Design the upper half of a drone's front left arm. Put x = 0 on the fold pivot, the rotor at x = 71, and z = 0 on the seam with the cover below.

- Pivot: a 5.8 mm socket in the body, from z 7.15 up. Four wires leave through it, in a sleeve 3.5 mm across.
- Positions: open is 28° forward, folded 111° back from there. A sprung 45° bead on the body presses toward the pivot from inboard, reaching to 4.4 mm radius, from z −0.6 up. It must press the arm home at both ends.
- Stops: on the neck's front flank, 3.9 mm off centre at x 3.8 to 6.4, from z 5.4 up; folded, on the other flank, 5.45 mm off centre at x 15.5, from z 3 up. Load: 7 N at the rotor.
- Inside: a motor of 8 × 16 mm, axis z 3.25, front face at x 61.4, which a foam pad under the roof, 1 mm thick and squeezed to 0.7, presses into saddles of the cover; an LED strip of 30 × 5 × 0.8 mm from x 11, underside z 2.6, to be seen from outside. The strip lies on posts of the cover at x 21 and 35, and the screw at x 21 passes through it.
- Cover screws, 1.4 mm: (21, 0), (59.5, ±7.3).
- A motor cap of 9.3 mm radius closes the end. Its two ears, 1.05 mm thick, lie on the cover at the side screws, under the arm's lugs.

300,000 a year.

The arm has to show its lights and take a knock, so it is clear polycarbonate from a polished mould, with walls of 1.05 mm. The outside is 11 mm wide and 9 high over the motor, and narrows to 8 × 7 mm at the neck, whose front flank meets the open stop.

The trunnion is 5.6 mm across with a 3.4 mm bore, which grips the wire sleeve. Round the pivot runs a cam ring of 5.1 mm radius with two notches, 0.7 mm deep. Each lies 4° beyond its stop, so the bead never reaches the bottom and keeps pushing the arm home.

The 7 N load bends the neck most near the pivot, so crossed ribs stiffen its roof. The screw at x = 21 closes arm and cover to a box close to the hinge.

The cover's saddles locate the motor. Two saddles here, 0.12 mm clear of it, and a rear stop keep it from leaving them, and six slots above it let heat out. Pilot holes are 1.2 mm, because polycarbonate crazes round a tighter screw.

CAD program (CadQuery, mm):

```python
"""Front left arm."""

import math
import cadquery as cq

STOUT_WALL = 1.25
CLEAR_WALL = 1.05
DRAFT, RIB_DRAFT = 1.0, 0.6
SIDES = (1, -1)
CLEAR_PILOT = 1.2  # in PC, which crazes round a tighter pilot
BOSS = 3.1
FRONT_LENGTH = 71
FRONT_SWEEP = 28
FRONT_FOLD = 111
BARREL_R = 4.3
TRUNNION = 5.6
WIRE_BORE = 3.4
FRONT_TRUNNION = 3.5
CAM_R = 5.1
CAM_HEIGHT = 1.2
DETENT_DEPTH = 0.7
BEAD_CREST = 0.3
NOTCH_BEYOND = 4
ARM_WIDTH = 11
ARM_TOP = 9
ARM_BEVEL = 20
NECK_WIDTH = 8
NECK_TOP = 7
NECK_END, ARM_START, STEP_END = 12.5, 14.5, 19.5
NECK_CROSS = (5, 12, 0.8)  # crossed ribs under the neck's roof: from, to, depth
POD_R = 9.3
POD_TOP = 10.5
SIDE_LUG = (-11.5, 7.3)
LUG_D = 3.9
LUG_TOP = 6.2
VENTS, VENT_Y, VENT_SIZE = (-15, -20.2, -25.4), 2.5, (3.2, 1.4)
SADDLES = (-12, -22.8)
STRIP_Z = 2.6
STRIP_POSTS = (10, 24)
FRONT_STRIP = 11
FRONT_ROOT_SCREW = FRONT_STRIP + STRIP_POSTS[0]
PCB = 0.8
MOTOR_D = 8
MOTOR_LENGTH = 16
MOTOR_Z, MOTOR_FACE = 3.25, -9.6


def lean(height, angle=DRAFT):
    return height * math.tan(math.radians(angle))


def outline(points, z=0.0, inset=0.0):
    """A plan through the points, at the level z."""
    plan = cq.Workplane(origin=(0, 0, z)).polyline(points).close()
    return plan.offset2D(-inset, "intersection") if inset else plan


def rib(x0, x1, y, root, tip):
    """A drafted rib from -y to y, sized at its tip."""
    more = 2 * lean(abs(tip - root), RIB_DRAFT)
    return (
        cq.Workplane(origin=((x0 + x1) / 2, 0, root))
        .rect(x1 - x0 + more, 2 * y + more)
        .extrude(tip - root, taper=RIB_DRAFT)
    )


def turned(profile, x=0.0, y=0.0):
    """The profile (r, z) revolved about an upright axis."""
    return (
        cq.Workplane("XZ")
        .polyline(profile)
        .close()
        .revolve(360, (0, 0, 0), (0, 1, 0))
        .translate((x, y, 0))
    )


def post(x, y, d, root, tip, angle=RIB_DRAFT):
    """A drafted boss, or a cored hole, of diameter d at its tip."""
    return turned([(0, root), (d / 2 + lean(abs(tip - root), angle), root), (d / 2, tip), (0, tip)], x, y)


def pilot(x, y, mouth, end, d=CLEAR_PILOT):
    """A cored hole for a thread-forming screw, with its lead-in."""
    step, taper = math.copysign(0.2, end - mouth), lean(abs(end - mouth), RIB_DRAFT)
    return turned([(0, mouth), (d / 2 + 0.17, mouth), (d / 2 + taper / 3, mouth + step), (d / 2 - taper * 2 / 3, end), (0, end)], x, y)


def bead_plan(more=0.0):
    """The detent's bead, on the -x side of the pivot."""
    x, y = DETENT_DEPTH - CAM_R + more, BEAD_CREST / 2 + more / 2
    return outline([(x, -y), (x, y), (x - 1.2, y + 1.2), (x - 1.2, -y - 1.2)])


def arm_body(length, inset=0.0):
    """The arm's outer shape, or with inset its room; it folds toward +y."""
    side, top = ARM_WIDTH / 2 - lean(NECK_TOP), NECK_TOP - inset
    height = ARM_TOP - inset
    neck = (
        cq.Workplane(origin=(STEP_END / 2, 0, 0))
        .rect(STEP_END, NECK_WIDTH - 2 * inset)
        .extrude(height, taper=DRAFT)
    )
    # the arm's flanks run on into the neck
    nose_x, nose_y = 2 * NECK_END - ARM_START, NECK_WIDTH - ARM_WIDTH / 2
    beam = outline(
        [
            (nose_x, -nose_y),
            (ARM_START, -ARM_WIDTH / 2),
            (length, -ARM_WIDTH / 2),
            (length, ARM_WIDTH / 2),
            (ARM_START, ARM_WIDTH / 2),
            (nose_x, nose_y),
        ],
        inset=inset,
    ).extrude(height, taper=DRAFT)
    # the bevelled back, which stands above the neck
    back = outline(
        [(ARM_START, -side), (length + 3, -side), (length + 3, side), (STEP_END, side)],
        top,
        inset / math.cos(math.radians(ARM_BEVEL)) - lean(inset, ARM_BEVEL),
    ).extrude(ARM_TOP + 1 - top, taper=ARM_BEVEL)
    above = cq.Workplane(origin=(length / 2, 0, top)).box(
        length + 10, 20, ARM_TOP + 1 - top, centered=(True, True, False)
    )
    barrel = post(0, 0, 2 * (BARREL_R - inset - lean(top, RIB_DRAFT)), 0, top)
    return neck.union(beam).cut(above.cut(back)).union(barrel)


def pod_room(length):
    """What the motor cap takes from the arm's end."""
    return post(length, 0, 2 * (POD_R + 0.05 - lean(POD_TOP)), 0, POD_TOP, DRAFT)


def side_lug(length):
    """The lug on the +y side, rooted in the arm's wall."""
    x, y, r = length + SIDE_LUG[0], SIDE_LUG[1], LUG_D / 2
    root = ARM_WIDTH / 2 - 0.7
    return (
        cq.Workplane(origin=(0, 0, CLEAR_WALL))
        .moveTo(x + r, root)
        .lineTo(x + r, y)
        .threePointArc((x, y + r), (x - r, y))
        .lineTo(x - r, root)
        .close()
        .extrude(LUG_TOP - CLEAR_WALL, taper=DRAFT)
    )


def motor_room(length, play):
    return (
        cq.Workplane("YZ", origin=(length + MOTOR_FACE, 0, MOTOR_Z))
        .circle((MOTOR_D + play) / 2)
        .extrude(-MOTOR_LENGTH)
    )


length = FRONT_LENGTH
strip = FRONT_STRIP
screw = FRONT_ROOT_SCREW
sweep = FRONT_SWEEP
fold = FRONT_FOLD
trunnion = FRONT_TRUNNION

motor_end = length + MOTOR_FACE - MOTOR_LENGTH - 0.15
ribs = post(screw, 0, BOSS, ARM_TOP, STRIP_Z + PCB)
for x in STRIP_POSTS:  # they keep the LED strip on its posts
    ribs = ribs.union(rib(strip + x - CLEAR_WALL / 2, strip + x + CLEAR_WALL / 2, 6, ARM_TOP, STRIP_Z + PCB + 0.15))
ribs = ribs.cut(pilot(screw, 0, STRIP_Z + PCB, ARM_TOP - STOUT_WALL))
start, end, depth = NECK_CROSS
for s in SIDES:
    ribs = ribs.union(
        cq.Workplane(origin=((start + end) / 2, 0, NECK_TOP))
        .slot2D(
            math.hypot(end - start, NECK_WIDTH) + CLEAR_WALL,
            CLEAR_WALL,
            math.degrees(math.atan2(-s * NECK_WIDTH, end - start)),
        )
        .extrude(-CLEAR_WALL - depth)
    )
for x in SADDLES:
    ribs = ribs.union(rib(length + x - CLEAR_WALL / 2, length + x + CLEAR_WALL / 2, 6, ARM_TOP, MOTOR_Z + 1.2))
ribs = ribs.cut(motor_room(length, 0.24))
ribs = ribs.union(rib(motor_end - CLEAR_WALL, motor_end - 0.04, 1, ARM_TOP, MOTOR_Z + 1.8))  # the motor's rear stop
ribs = ribs.intersect(arm_body(length, CLEAR_WALL / 2))

# hinge: cam ring with a notch for each position, and the hollow trunnion
arm = arm_body(length).union(post(0, 0, 2 * CAM_R, 0, CAM_HEIGHT))
for angle in (180 + sweep + NOTCH_BEYOND, 180 + sweep - fold - NOTCH_BEYOND):  # open and folded
    arm = arm.cut(bead_plan(0.03).extrude(CAM_HEIGHT).rotate((0, 0, 0), (0, 0, 1), angle - 180))
top = NECK_TOP + trunnion
arm = (
    arm.union(turned([(0, NECK_TOP), (TRUNNION / 2, NECK_TOP), (TRUNNION / 2 - lean(trunnion, RIB_DRAFT), top - 0.3), (TRUNNION / 2 - 0.3, top), (0, top)]))
    .cut(arm_body(length, CLEAR_WALL))
    .cut(post(0, 0, WIRE_BORE, NECK_TOP - CLEAR_WALL, top))
    .union(ribs)
)
lug = side_lug(length).cut(pilot(length + SIDE_LUG[0], SIDE_LUG[1], CLEAR_WALL, LUG_TOP - CLEAR_WALL))
arm = arm.union(lug).union(lug.mirror("XZ")).cut(pod_room(length))
vents = (
    cq.Workplane(origin=(0, 0, ARM_TOP))
    .pushPoints([(length + x, s * VENT_Y) for x in VENTS for s in SIDES])
    .slot2D(*VENT_SIZE)
    .extrude(-CLEAR_WALL)
)
arm = arm.cut(vents)

result = arm
```
